One of two bars, end to end on a robot track's bed, that carry a guide rail and the drive rack. Datum: the track's mid-length and the rail's centre line; mm.

- They butt at mid-length. One piece must serve both halves.
- Rail: M8 screws on the line, from 40 to 2,840 at 80 pitch, reaching 11 deep. Its cast seat is 50 wide.
- Rack: M8 screws 92 inward, reaching 12 deep, at 125 pitch: 62.5 to 437.5, 561.5 to 1,436.5, 1,560.6 to 2,435.6. Its seat lies 72 to 101 inward.
- End cover: its inner face at 3,220; two M5, 30 either side of the line.
- Underneath: a 75 wide hollow beam with a 6 wall, centred 2.5 outward, and cross plates.
- Free room: 60 outward, 132 inward.
- Loads: 7 kN down per runner block; on the rack 5.9 kN along, 2.2 kN sideways, both about 18 above the bar.
- 80 a year.

Nothing here needs more than a flat bar with threads, so I saw it from bright S235 flat, which welds well to the beam: 3,220 × 180 × 15 mm. The width runs from 50 mm outside the rail line to 130 mm inside, so both cast seats lie wholly on it.

The rack overhangs the beam, but its drive forces run parallel to the bar's plane, in which 180 mm of width is stiff. They act 25 mm above the bar's middle, so they also bend the overhang a little. The sideways force gives 2.2 kN × 25 mm = 55 N m. The force along gives 148 N m, which two screws 125 mm apart pass on as 1.2 kN up and down, 57 mm from the beam: 67 N m more. If only 125 mm of the bar's length took both, it would see 26 MPa, far below the 235 MPa at which it yields. At 15 mm the bar takes the 11 and 12 mm of screw with some to spare, and it leaves 5 mm of metal on either side of the M5 threads in its end.

All M8 threads go right through. Turned over end for end, the bar therefore fits the other half with every hole in its place. The threads are tapped in line after welding, because the heat would pull a finished row crooked. The beam then lies under the rail's row, so there drill and tap go on through its 6 mm wall; under the rack's row they run out freely.

The model, in build123d:

```python
"""Rack bar. x = 0 is the track's mid-length; y = 0 is the bar's own middle, 40 inward of the rail's line, and y points inward; z = 0 is half its thickness."""

import math
from typing import NamedTuple
from build123d import *

X = Vector(1, 0, 0)
Y = Vector(0, 1, 0)


def frame(origin, z, x):
    return Location(Plane(origin, x_dir=x, z_dir=z))


def grid(place, xs, ys):
    return [place * Pos(x, y, 0) for x in xs for y in ys]


def row(pitch, count):
    return [(k - (count - 1) / 2) * pitch for k in range(count)]


class Holes(NamedTuple):
    """Equal holes; each place lies on the face, with z out of the metal."""
    name: str
    places: list
    d: float
    depth: float
    pitch: float = 0  # of the thread, if tapped
    through: bool = False
    sink: tuple = ()  # counterbore: diameter, and the height of the metal over its floor
    reamed: bool = False

    @property
    def drilled(self):
        return self.depth + 3 * self.pitch * (not self.through)


class Gear(NamedTuple):
    module: float
    teeth: int
    face: float

    @property
    def pitch_r(self):
        return self.module * self.teeth / 2

    @property
    def tip_r(self):
        return self.pitch_r + self.module


PITCH = {3: 0.5, 4: 0.7, 5: 0.8, 6: 1, 8: 1.25, 10: 1.5, 12: 1.75, 16: 2, 20: 2.5, 24: 3}


def tapped(name, places, m, depth, through=False, pitch=0):
    return Holes(name, places, m, depth, pitch or PITCH[m], through)


BED_L = 6460
BEAM_L = BED_L / 2  # two lengths, butt-welded and dressed flush
BAR_T, BAR_EDGE, END_PLATE_T = 15, 420, 10
BAR_L = BEAM_L - END_PLATE_T
BAR_W = {-1: 180, 1: 100}  # the near bar carries the rack too
RAIL_Y = 370
RAIL_PITCH = 80
RAIL_XS = row(RAIL_PITCH, 72)
PINION = Gear(3, 30, 29)
RACK_TEETH = 106
RACK_Y = -263
RACK_HOLE_Y = -15
RACK_PITCH = math.pi * PINION.module
RACK_LENGTHS = 5  # butted in step, and drawn as one
RACK_HOLE_XS = [x + h for x in row(RACK_TEETH * RACK_PITCH, RACK_LENGTHS) for h in row(125, 8)]
END_SCREW_Y = (400, 340)


def bar_y(side):
    return side * (BAR_EDGE - BAR_W[side] / 2)


def bar_holes(side):
    """The right half of a rail bar, about its own middle line; turned over, it is the left half."""
    top, middle = Pos(0, -bar_y(side), BAR_T / 2), bar_y(side)
    holes = [tapped("rail screws", grid(top, [x for x in RAIL_XS if x > 0], [side * RAIL_Y]), 8, BAR_T, True),
             tapped("end plate screws", [frame((BAR_L, side * y - middle, 0), X, Y) for y in END_SCREW_Y], 5, 9)]
    if side < 0:
        holes.append(tapped("rack screws", grid(top, [x for x in RACK_HOLE_XS if x > 0], [RACK_Y + RACK_HOLE_Y]), 8, BAR_T, True))
    return holes


def outline(points):
    """A face through (x, y) corners; a third number rounds the corner or, if negative, chamfers it."""
    ends = []
    for before, (x, y, *size), after in zip(points[-1:] + points[:-1], points, points[1:] + points[:1]):
        corner = Vector(x, y)
        a, b = (Vector(*before[:2]) - corner).normalized(), (Vector(*after[:2]) - corner).normalized()
        half = math.radians(a.get_angle(b)) / 2
        if not size:
            ends.append((corner, None, corner))
        elif size[0] < 0:
            ends.append((corner - a * size[0], None, corner - b * size[0]))
        else:
            run = size[0] / math.tan(half)
            ends.append((corner + a * run, corner + (a + b).normalized() * size[0] * (1 / math.sin(half) - 1), corner + b * run))
    edges = []
    for (start, middle, end), following in zip(ends, ends[1:] + ends[:1]):
        if start != end:
            edges.append(Edge.make_line(start, end) if middle is None else Edge.make_three_point_arc(start, middle, end))
        if (following[0] - end).length > 1e-6:
            edges.append(Edge.make_line(end, following[0]))
    face = Face(Wire(edges))
    return face if face.normal_at().Z > 0 else -face


def spun(profile, place=Pos()):
    """A solid of revolution about z, from (radius, z) corners."""
    return place * Solid.revolve(Plane.XZ * outline(profile), 360, Axis.Z)


def drill(sets):
    """Threads are drawn at their major diameter, with the tapping drill's run-out below."""
    for holes in sets:
        r, core = holes.d / 2, (holes.d - holes.pitch) / 2
        foot = [(0, -holes.drilled), (core, -holes.drilled), (core, -holes.depth)] if holes.drilled > holes.depth else [(0, -holes.depth)]
        top = [(holes.sink[0] / 2, 0), (holes.sink[0] / 2, holes.sink[1]), (0, holes.sink[1])] if holes.sink else [(0, 0)]
        with Locations(*holes.places):
            add(spun([*foot, (r, -holes.depth), (r, 0), *top]), mode=Mode.SUBTRACT)


side = -1

with BuildPart() as bar:
    Box(BAR_L, BAR_W[side], BAR_T, align=(Align.MIN, Align.CENTER, Align.CENTER))
    drill(bar_holes(side))

result = bar.part
```
